A corkscrew's worm and foil blade should both snap into their places, and this spring gives them the force. It works in a 1.3 mm gap between two steel plates. With the main rivet as datum, x toward the tail and y toward the back, it hangs on a 3.5 mm collar at (39.5, 9.2). It presses down on the worm's heel, which turns about (20, 3.4) and has flats 2.74 mm from that centre and a 3.05 mm round between them. It also presses on the blade's eye from below, in a direction 40° under the x axis, where the eye's flats are 3.3 mm from the datum and the round between them 3.5 mm. The heel needs 70 to 95 N and the eye 40 to 55 N. The shut blade's edge runs through (4.6, 4.5), (17, 9.2) and (31.4, 12.2) and must not be touched. Nor may the worm's stop, another 3.5 mm collar in the gap, at (12.6, 1.5). 100,000 a year, in damp use.

Heel and eye push the spring in opposite directions, so a single beam hung on one pin can load both. It is blanked from 1.2 mm hard-rolled 301 stainless, which needs no hardening and leaves 0.05 mm on each side in the gap.

Bending is greatest over the heel, so the beam is about 2.7 mm deep there and tapers to 1.5 mm at the ends. At rest, the eye's force of up to 55 N acts 18 mm from this section, and 55 N × 18 mm over 1.2 × 2.7² / 6 mm³ gives about 680 MPa. With worm and blade both half open I estimate 1,100 to 1,300 MPa, close to the strip's limit. It must therefore be ordered spring-hard, with a yield strength of at least 1,300 MPa: full-hard 301 is only sure of about 965 MPa, and would take a set.

The preload is cut into the shape: the free spring reaches 0.5 mm into the worm's flat and 0.35 mm into the blade's. The eye is 6.6 mm across with a 3.6 mm hole, and 1.5 mm fillets join it to the beam. The back edge stays below the blade's teeth.

CAD program (FreeCAD, mm):

```python
"""Back spring."""

import math

import FreeCAD as App
import Part
from FreeCAD import Vector

WORM_AT = (20, 3.4)
WIRE_D = 2.8
TANG_W = 1.96 * WIRE_D
EYE_FLAT = 3.3
EYE_ANGLE = -40
ANCHOR_AT = (39.5, 9.2)
BOW_T, BOW_END_DEPTH, BOW_EYE_D, BOW_HOLE, BOW_TIP = 1.2, 1.5, 6.6, 3.6, 1.8
BOW_ON_WORM, BOW_ON_BLADE = 0.5, 0.35  # it is drawn unloaded, this far into their flats: 70 N on the worm and 40 N on the blade once the pins' play is taken up
BOW_BACK = [(29, 8.7, 0), (17.3, 8.2, 14), (7.6, 3.9, 8)]
BOW_KNEE, BOW_LAND, BOW_BELLY = (8.3, 2.2, 8), (17.7, 21.9), (29, 6.8, 0)


def rounded(corners, thickness):
    """A plate inside corners (x, y, radius)."""
    points = [Vector(x, y, 0) for x, y, _ in corners]
    plate = Part.Face(Part.makePolygon(points + points[:1])).extrude(Vector(0, 0, thickness))
    for x, y, radius in corners:
        if radius:
            middle = Vector(x, y, thickness / 2)
            edge = min(plate.Edges, key=lambda e: e.CenterOfMass.distanceToPoint(middle))
            plate = plate.makeFillet(radius, [edge])
    return plate


def at_eye(swing, out, along, radius=0):
    """A corner beside the blade's pivot: out toward the back spring and along it, with the blade opened by swing."""
    a = math.radians(EYE_ANGLE - swing)
    return out * math.cos(a) - along * math.sin(a), out * math.sin(a) + along * math.cos(a), radius


def bow_blank():
    face, land = EYE_FLAT - BOW_ON_BLADE, WORM_AT[1] + TANG_W / 2 - BOW_ON_WORM
    tip = at_eye(0, face - 0.1, -BOW_TIP, 0.3), at_eye(0, face + BOW_END_DEPTH - 0.1, -BOW_TIP, 0.6)
    root = [(ANCHOR_AT[0], ANCHOR_AT[1] + side * BOW_END_DEPTH / 2, 0) for side in (-1, 1)]
    blank = rounded([*tip, BOW_KNEE, *[(x, land, 8) for x in BOW_LAND], BOW_BELLY, *root, *BOW_BACK], BOW_T)

    # turned so that the cylinder's seam is buried in the spring
    anchor = Vector(*ANCHOR_AT, 0)
    eye = Part.makeCylinder(BOW_EYE_D / 2, BOW_T, anchor).rotated(anchor, Vector(0, 0, 1), 180)
    blank = blank.fuse(eye).removeSplitter()

    # the two corners where the spring runs into its eye
    x, y = ANCHOR_AT[0] - BOW_EYE_D / 2, ANCHOR_AT[1]
    neck = App.BoundBox(x - 1, y - 2, 0, x + 1, y + 2, BOW_T)
    return blank.makeFillet(1.5, [e for e in blank.Edges if neck.isInside(e.CenterOfMass)])


bow = bow_blank().cut(Part.makeCylinder(BOW_HOLE / 2, BOW_T, Vector(*ANCHOR_AT, 0)))

result = bow
Part.show(result)
```
